Behind an opening in a positioner's arm are a bearing and two current brushes, which a fitter checks from time to time. The opening needs a removable closure.

- Opening: 200 mm along the arm, 210 mm high, corners of 20 mm radius, in a 10 mm steel wall.
- The wall is flat for 135 mm above and below the opening's centre. Along the arm there is ample room.
- Four 8 mm tooling holes also go through this wall, 44 mm to each side of the opening's centre and 126 mm above and below it. The closure must cover them too.
- Weld spatter and grinding dust stay out; bronze dust stays in. No pressure, no oil.
- It bears no load beyond knocks.
- Hand tools only. Needed: 300 a year.

This is a flat laser-cut plate, 240 x 266 x 3 mm, in S235. Folding or a frame would add cost and keep out no more dust. The plate overlaps the opening by 20 mm at the sides and 28 mm above and below. Its upper and lower edges stay 2 mm inside the arm's flat.

The four tooling holes set the plate's height. They reach 130 mm from the centre, so a plate 260 mm high would end just at their rims, and the 0.3 mm play round its screws could uncover two of them to dust. At 266 mm the plate overlaps the holes by 3 mm, and by 2.7 mm when it hangs to one side of that play.

Ten M6 button screws go into the 10 mm wall, five down each side, 59 mm apart. They hold the long edges down without a gasket. The price is ten screws to undo at each brush check. The holes stand 12 mm in from the plate's long edges, which leaves 5 mm of wall between thread and opening.

The corners have an 8 mm radius. The plate is tumbled to take off the cut edges and then powder coated.

The model, in build123d:

```python
"""Large access plate."""

import math
from dataclasses import dataclass, replace
from types import SimpleNamespace as Size
from build123d import *

PITCH = {3: 0.5, 4: 0.7, 5: 0.8, 6: 1, 8: 1.25, 10: 1.5, 12: 1.75, 16: 2}
CLEARANCE = {3: 3.4, 4: 4.5, 5: 5.5, 6: 6.6, 8: 9, 10: 11, 12: 13.5, 16: 17.5}
COUNTERBORE = {3: 6.2, 4: 7.8, 5: 9.5, 6: 11, 8: 14.5, 10: 18, 12: 20, 16: 26}
ACCESS = Size(large=(240, 260), small=(128, 255), small_x=-463, t=3, margin=12, rows=(5, 3), panel=(84, 180), recess=1)
TOOLING_LAP = 3  # the plate reaches this far past the arm's tooling holes, above and below the height that sets out its screws
ADD = Mode.ADD
CUT = Mode.SUBTRACT


def point(axis, level, spot=(0, 0)):
    """The point at that level along an axis; spot gives the other two coordinates, in the order x, y, z."""
    place = "XYZ".index(axis[-1])
    return Vector(*spot[:place], level, *spot[place:])


def on(way, level, spot=(0, 0), turn=0):
    """A place whose z points that way ("+X" to "-Z"), turned about it."""
    across = (0, 1, 0) if way[-1] == "X" else (1, 0, 0)
    return Plane(point(way, level, spot), across, point(way, -1 if way[0] == "-" else 1)).location * Rot(0, 0, turn)


def polar(radius, angle, about=(0, 0)):
    return about[0] + radius * math.cos(math.radians(angle)), about[1] + radius * math.sin(math.radians(angle))


def oblong(u0, u1, v0, v1, r):
    """A rectangle with round corners, as an outline: circles (u, v, r), anticlockwise, that tangents join."""
    return [(u1 - r, v0 + r, r), (u1 - r, v1 - r, r), (u0 + r, v1 - r, r), (u0 + r, v0 + r, r)]


def centred(width, height, r, about=(0, 0)):
    return oblong(about[0] - width / 2, about[0] + width / 2, about[1] - height / 2, about[1] + height / 2, r)


def sketch(axis, level, outline, inset=0.0):
    """The face inside an outline, square to an axis."""
    circles = [(u, v, r - inset) for u, v, r in outline]
    if len(circles) == 1:
        return Face(Wire.make_circle(circles[0][2], Plane(on(axis, level, circles[0][:2], 45))))
    pairs = list(zip(circles, circles[1:] + circles[:1]))
    normals = [math.degrees(math.atan2(b[1] - a[1], b[0] - a[0]) - math.acos((a[2] - b[2]) / math.dist(a[:2], b[:2]))) for a, b in pairs]
    rim = lambda c, angle: point(axis, level, polar(c[2], angle, c[:2]))
    edges = []
    for k, (a, b) in enumerate(pairs):
        sweep_angle = (normals[k] - normals[k - 1]) % 360 - 360 * (a[2] < 0)
        if abs(a[2]) > 1e-6:
            edges.append(Edge.make_three_point_arc(*(rim(a, normals[k - 1] + sweep_angle * f) for f in (0, 0.5, 1))))
        edges.append(Edge.make_line(rim(a, normals[k]), rim(b, normals[k])))
    return Face(Wire(edges))


def prism(axis, outline, start, end, mode=ADD):
    extrude(sketch(axis, start, outline), amount=abs(end - start), dir=point(axis, end - start).normalized(), mode=mode)


@dataclass(frozen=True)
class Screws:
    """The screws of one joint. Each place lies where the thread begins, with z toward the head."""
    places: list
    d: int
    grip: float
    length: int
    head: str = "Cap"
    locked: bool = False

    def moved(self, place):
        return replace(self, places=[place * p for p in self.places])

    def seen_from(self, place):
        return self.moved(place.inverse())

    @property
    def depth(self):
        return math.ceil(self.length - self.grip + 1.5 * PITCH[self.d])

    @property
    def threads(self):
        return [{"male": False, "d": self.d, "pitch": PITCH[self.d], "from": list(p.position), "to": list((p * Pos(0, 0, -self.depth)).position)}
                for p in self.places]


def screws(way, level, spots, d, grip, length, head="Cap"):
    return Screws([on(way, level, spot) for spot in spots], d, grip, length, head)


def holes_at(joint, d, start, end):
    with Locations(*[p * Pos(0, 0, (start + end) / 2) for p in joint.places]):
        Cylinder(d / 2, end - start, mode=CUT)


def clearance_holes(joint, sink=0):
    holes_at(joint, CLEARANCE[joint.d], 0, joint.grip)
    if sink:
        holes_at(joint, COUNTERBORE[joint.d], joint.grip, joint.grip + sink)


ACCESS_SCREWS = [screws("+Z", 0, [(side * (w / 2 - ACCESS.margin), (h - 2 * ACCESS.margin) * (k / (rows - 1) - 0.5)) for side in (1, -1)
                                  for k in range(rows)], 6, ACCESS.t, 12, "Button") for (w, h), rows in zip((ACCESS.large, ACCESS.small), ACCESS.rows)]
size = (ACCESS.large[0], ACCESS.large[1] + 2 * TOOLING_LAP)
joint = ACCESS_SCREWS[0]

with BuildPart() as plate:
    prism("Z", centred(*size, 8), 0, ACCESS.t)
    clearance_holes(joint)

result = plate.part
```
